Each pole of an alternator's rotor is 120 mm wide with a flat, square-edged metal end, and a coil of 3.55 mm enamelled wire has to be wound round it under tension. This part covers a pole's end under the coil, which lies between 81 and 140 mm from the shaft's axis; at 140 mm an insulating pad, backed by steel bars, lies over both. The coil works at 65 V and the rotor turns at 1,500 rpm, with 20% overspeed to be survived; 1,600 are needed a year.

Wire pulled round the pole's square edge would cut its enamel and short to the metal. A block of GPO-3, a glass-reinforced polyester laminate, gives it an insulating round to run over. It is firm enough for the winding tension.

The block is 120 mm wide, flush with the pole's flanks, and 59 mm high, so it supports every layer from 81 to 140 mm. It is 10 mm thick, which allows a 5 mm radius on the two edges that the wire turns round. The other edges stay square, and the flat back is glued to the pole.

At overspeed the block, about 0.13 kg, pulls outward with 0.13 x 0.11 m x 188² = 0.5 kN. Its outer face bears on the pad at 140 mm, so the glue need not hold that. The blocks are cut from 10 mm sheet and the two radii milled, without a mould.

CAD program (FreeCAD, mm):

```python
"""Field former."""

import FreeCAD as App
import Part
from FreeCAD import Vector

POLE_W = 120
SHOE_R = 140
FIELD_YS = (81, SHOE_R)
FIELD_FORMER = 10


w = POLE_W
t = FIELD_FORMER
ys = FIELD_YS

part = Part.makeBox(w, ys[1] - ys[0], t, Vector(-w / 2, ys[0], 0))
edges = [
    e for e in part.Edges
    if abs(e.CenterOfMass.z - t) < 1e-6 and abs(abs(e.CenterOfMass.x) - w / 2) < 1e-6
]
part = part.makeFillet(t / 2, edges)

result = part
Part.show(result)
```
